- Fixed base of the turning laser scanner in a robot vacuum. It carries bearing and motor, and gives an optical sensor something to count.
- Datum: the scanner's axis, floor at z 0; y to the tail.
- Bearing 6805, 25 x 37 x 7, corner radius 0.3, lower face at z 57; a power coil of 21 mm lies just below.
- Motor at y 53: 6 mm boss, M2 screws 17 mm apart, face at z 61. The belt runs at z 66.4.
- Four chassis bosses, tops at z 61: (±45, 1) and (±46, -19), for 2.2 mm screws.
- Battery roof at z 54.2.
- The sensor turns with the head at R23.7. Its slot is open from below up to z 66.2. It must also find the nose.
- A link board reaches the axis from the front by a tongue 3.8 mm wide.
- The head is 68 mm wide from z 67.6 up. A fixed turret of 80 mm stands round it, its lower edge at z 68.4.
- 300 rpm; loose leads nearby.
- 200,000 a year.

Height is scarce: the bearing starts only 2.8 mm above the battery's roof. So the base is a 2 mm plate at z 61 with a cup sunk through it, whose bottom stays 0.4 mm clear of the roof. I mould it in PC-ABS, which holds its shape well enough for a belt drive this light.

The bearing is bonded in a seat of 37.1 mm. The seat's corner has the bearing's own radius of 0.3 mm, because a larger one would keep the ring off its shoulder. Below it a recess leaves room for the coil, and a 4 mm slot lets the link board in.

Fifteen teeth, 2.4 mm high, stand in a ring at R23.7 and pass through the sensor's slot. One is shorter than the others and marks the nose.

The plate runs on to the motor, and a thin wall round that end keeps loose leads off the belt. Four ears reach the chassis bosses.

The part in CadQuery (millimetres):

```python
"""Scanner base."""

import math
import cadquery as cq

DRAFT = 0.6
CLEAR_S = 2.5
ROOT = 0.8


def both(*points):
    return [(side * x, y) for x, y in points for side in (1, -1)]


def polar(radius, angle, centre=(0, 0)):
    return centre[0] + radius * math.cos(math.radians(angle)), centre[1] + radius * math.sin(math.radians(angle))


def bearing_of(radius, bearing, centre=(0, 0)):
    return polar(radius, bearing - 90, centre)


def heading(a, b):
    return math.degrees(math.atan2(b[1] - a[1], b[0] - a[0]))


TURRET_D = 80
MOTOR_SCREW_R = 8.5
SCAN_PLATE = (61, 63)
SCAN_BEARING = 57
SCAN_BELT = 66.4
SCAN_MOTOR = (0, 53)
SCAN_BEARING_EDGE = 0.3  # the corner radius of a 6805 bearing, which its seat may not exceed
SCAN_SCREWS = both((45, 1), (46, -19))


def hull(a, b, z):
    """The line of a belt round two circles (x, y, radius), at height z."""
    way = heading(a, b)
    spread = math.degrees(math.acos((a[2] - b[2]) / math.dist(a[:2], b[:2])))
    return (
        cq.Workplane("XY", origin=(0, 0, z))
        .moveTo(*polar(a[2], way - spread, a))
        .lineTo(*polar(b[2], way - spread, b))
        .threePointArc(polar(b[2], way, b), polar(b[2], way + spread, b))
        .lineTo(*polar(a[2], way + spread, a))
        .threePointArc(polar(a[2], way + 180, a), polar(a[2], way - spread, a))
        .close()
    )


def slot(a, b, width, z):
    return hull((*a, width / 2), (*b, width / 2), z)


def turned(*profile):
    """A profile of (r, z) turned about the upright axis."""
    return cq.Workplane("XZ").polyline(profile).close().revolve(360, (0, 0), (0, 1))


def shifted(points, by):
    return [(x + by[0], y + by[1]) for x, y in points]


SCAN_TEETH, SCAN_TEETH_R = 15, 23.7

(low, high), seat = SCAN_PLATE, SCAN_BEARING
turret_r, motor_r = TURRET_D / 2 - 2, 14

# plate with its four screw arms
base = hull((0, 0, turret_r), (*SCAN_MOTOR, motor_r), low).extrude(high - low)
for x, y in SCAN_SCREWS:
    base = base.union(slot((x / 2, y / 2), (x, y), 8, low).extrude(high - low))

# keeps the leads off the belt
top = SCAN_BELT + 1.6
lean = (top - high) * math.tan(math.radians(DRAFT))
outer, inner = motor_r - 0.2, motor_r - 1.7
spread = math.degrees(math.acos((turret_r - motor_r) / SCAN_MOTOR[1]))
section = cq.Workplane(
    cq.Plane(
        origin=(*SCAN_MOTOR, 0),
        xDir=(*polar(1, 90 - spread), 0),
        normal=(*polar(1, -spread), 0),
    )
)
profile = [(inner, high), (outer, high), (outer - lean, top), (inner + lean, top)]
bend = section.polyline(profile).close().revolve(2 * spread, (0, 0), (0, 1))
side = section.polyline(profile).close().extrude(40)
ends = (
    cq.Workplane("YZ")
    .polyline([(0, high), (27, high), (27 + lean, top), (0, top)])
    .close()
    .extrude(50, both=True)
)
wall = bend.union(side).union(side.mirror("YZ")).cut(ends)
base = base.union(wall)

# the root of the wall's inner face, which runs on along both sides
base = (
    base.edges("%CIRCLE")
    .filter(lambda e: abs(e.radius() - inner) < 0.01)
    .fillet(ROOT)
)

# bearing housing
base = base.union(
    turned((0, seat - 2.4), (20.4, seat - 2.4), (20.5, high - 1), (20.4, seat + 7), (0, seat + 7))
)
base = base.edges(
    cq.selectors.BoxSelector((-21, -21, low - 0.1), (21, 21, low + 0.1), boundingbox=True)
).fillet(ROOT)

# a shielded 6805 bearing is bonded in this seat
bearing = (
    turned(
        (0, seat - 0.8),
        (16.9, seat - 0.8),
        (17, seat),
        (18.54, seat),
        (18.62, seat + 6.6),
        (18.9, seat + 7),
        (0, seat + 7),
    )
    .edges("%CIRCLE")
    .filter(lambda e: abs(e.radius() - 18.54) < 0.01)
    .fillet(SCAN_BEARING_EDGE)
)
base = base.cut(bearing)

# a short tooth marks the nose
r0, r1 = SCAN_TEETH_R - 0.6, SCAN_TEETH_R + 0.6
for k in range(SCAN_TEETH):
    first = 360 * k / SCAN_TEETH
    last = first + (12 if k else 7)
    middle = (first + last) / 2
    tooth = (
        cq.Workplane("XY", origin=(0, 0, high))
        .moveTo(*bearing_of(r0, first))
        .lineTo(*bearing_of(r1, first))
        .threePointArc(bearing_of(r1, middle), bearing_of(r1, last))
        .lineTo(*bearing_of(r0, last))
        .threePointArc(bearing_of(r0, middle), bearing_of(r0, first))
        .close()
        .extrude(2.4)
    )
    base = base.union(tooth)

# motor and screw holes
for diameter, points in (
    (6.1, [SCAN_MOTOR]),
    (2.2, shifted(both((MOTOR_SCREW_R, 0)), SCAN_MOTOR)),
    (CLEAR_S, SCAN_SCREWS),
):
    base = base.cut(
        cq.Workplane("XY", origin=(0, 0, low))
        .pushPoints(points)
        .circle(diameter / 2)
        .extrude(high - low)
    )

# the link board's tongue
base = base.cut(slot((0, 0), (0, -24), 4, seat - 3).extrude(3))

result = base
```
